In a flat outer-rotor motor, this part joins the magnet ring to the shaft across the top of the windings.

- Datum: the upper bearing's inner ring face, Z = 0, on the motor's axis. That ring is 6.8 mm across; the fixed outer ring's face begins at 9.2 mm.
- Shaft: a spline of 12 involute teeth, module 0.5, 20 degrees, profile shift 0.3, turned down to 6.6 mm. A shoulder faces down at Z = 3.5.
- Magnet ring: bore 47.2 mm, outside 49.4 mm, end face at Z = 1.6. The magnets inside it end at Z = 0.8.
- Windings reach Z = 2.1 out to a radius of 21.2 mm.
- A fixed gear flange lies above at Z = 3.8, with a surrounding bore of 48.6 mm.
- 1.05 Nm peak in both directions, 3,700 rpm.
- The magnet ring must run true.
- 4,000 a year, two per product.

Only 1.7 mm lies between windings and gear flange, and the part turns between them. The web is therefore 0.7 mm thick, from Z = 2.8 to 3.5, with 0.7 mm of air below and 0.3 above. In 7075 it is stiff for its weight and leaves the magnets' field alone.

The middle is a boss 3.5 mm high, trapped between bearing ring and shaft shoulder, which sets the height. Its diameter of 8.6 mm stays inside the bearing's fixed ring. The broached spline has 0.05 mm of play a flank for retaining compound. At peak, 1.05 Nm / 3.03 mm = 347 N spreads over about 20 mm² of flank, or 17 MPa.

At the rim a lip 0.7 mm deep centres the magnet ring with 0.02 mm of radial play and stops 0.1 mm above the magnets. Underside, rim and bore are milled in one set-up, so rim and bore share an axis; the play round the shaft must be shared out evenly while the compound sets.

The part in build123d (millimetres):

```python
"""Rotor hub. It stands between the shaft's shoulder and the upper bearing's inner ring, 0.7 over the end turns; narrow bearings take 0.24 of that at most.
Heights here are the brief's plus 15.2: its Z = 0, the bearing ring's face, is BOSS_Z."""

from math import acos, cos, degrees, pi, radians, sin, tan
from build123d import *

BOSS_Z = 15.2
ROTOR_R = (22.3, 23.6, 24.7)
ROTOR_Z = (8.8, 16.8)
ROTOR_HUB_Z, ROTOR_HUB_R, ROTOR_HUB_BOSS, ROTOR_LIP, ROTOR_LIP_Z = (BOSS_Z, 18, 18.7), 24, 4.3, (22.6, ROTOR_R[1] - 0.02), 16.1
MODULE = 0.5
SHIFT = 0.3
BACKLASH = 0.04
SPLINE_STEP, SPLINE_PLAY, SPLINE_LEAD_IN = 0.35, 0.05, 0.3  # a spline is a sun's teeth with their tips turned down; the play is on each flank
SUN_TEETH = (12, 18)


def outline(points, plane=Plane.XY):
    """A closed outline on a plane; a third number rounds that corner."""
    with BuildSketch(plane) as sketch:
        turn = sum(a[0] * b[1] - a[1] * b[0] for a, b in zip(points, [*points[1:], points[0]]))
        Polygon(*[p[:2] for p in (points if turn > 0 else points[::-1])], align=None)
        for x, y, radius in (p for p in points if len(p) == 3):
            fillet(sketch.vertices().sort_by_distance((x, y, 0))[0], radius)
    return sketch.sketch


def lathed(profile):
    """Half a section, as (radius, height), ready to revolve about Z."""
    return outline(profile, Plane.XZ)


def polar(radius, angle):
    return radius * cos(radians(angle)), radius * sin(radians(angle))


def tooth_flank(teeth, shift, thinner, root, tip, steps=2):
    """Radii along an involute flank, each with the tooth's half angle there."""
    pitch, pressure = MODULE * teeth / 2, radians(20)
    base, involute = pitch * cos(pressure), lambda a: tan(a) - a
    half = (MODULE * (pi / 2 + 2 * shift * tan(pressure)) - thinner) / (2 * pitch) + involute(pressure)
    start = max(root, base)
    radii = [start + (tip - start) * k / steps for k in range(steps + 1)]
    return [(r, degrees(half - involute(acos(min(base / r, 1))))) for r in radii]


def gear(teeth, shift, thinner=BACKLASH, root=None, tip=None, plane=Plane.XY):
    """A spur gear's outline, with a tooth on +X."""
    root = root or MODULE * (teeth / 2 - 1.25 + shift)
    flank = tooth_flank(teeth, shift, thinner, root, tip or MODULE * (teeth / 2 + 1 + shift))
    edges, step, foot = [], 360 / teeth, flank[0][1]
    for at in (k * step for k in range(teeth)):
        rise, fall = [polar(r, at - a) for r, a in flank], [polar(r, at + a) for r, a in flank[::-1]]
        edges += [Edge.make_three_point_arc(*rise), Edge.make_line(rise[-1], fall[0]), Edge.make_three_point_arc(*fall)]
        edges.append(Edge.make_line(polar(root, at + foot), polar(root, at + step - foot)))
        if flank[0][0] > root:
            edges += [Edge.make_line(polar(root, at - foot), rise[0]), Edge.make_line(fall[-1], polar(root, at + foot))]
    return plane * Face(Wire(edges))


def sun_tip(teeth):
    return MODULE * (teeth / 2 + 1 + SHIFT)


def spline_root(teeth):
    return MODULE * (teeth / 2 - 0.8 + SHIFT)


def spline_hole(teeth):
    """It slips over a sun's spline with room for the quench and for retaining compound."""
    return gear(teeth, SHIFT, BACKLASH - 2 * SPLINE_PLAY, spline_root(teeth), sun_tip(teeth) - SPLINE_STEP + SPLINE_PLAY)


def spline_mouth(teeth, z):
    """The lead-in of a spline's hole, in a face that looks up."""
    root = spline_root(teeth)
    return lathed([(0, z), (root + SPLINE_LEAD_IN, z), (root - 0.1, z - SPLINE_LEAD_IN - 0.1), (0, z - SPLINE_LEAD_IN - 0.1)])


boss, (inner, lip), (low, web, top) = ROTOR_HUB_BOSS, ROTOR_LIP, ROTOR_HUB_Z
with BuildPart() as hub:
    revolve(lathed([(0, low), (boss, low), (boss, web), (inner, web), (inner, ROTOR_LIP_Z), (lip, ROTOR_LIP_Z), (lip, ROTOR_Z[1]), (ROTOR_HUB_R, ROTOR_Z[1]), (ROTOR_HUB_R, top), (0, top)]), Axis.Z)
    revolve(spline_mouth(SUN_TEETH[0], top), Axis.Z, mode=Mode.SUBTRACT)
    extrude(spline_hole(SUN_TEETH[0]), top, dir=(0, 0, 1), mode=Mode.SUBTRACT)

result = hub.part
```
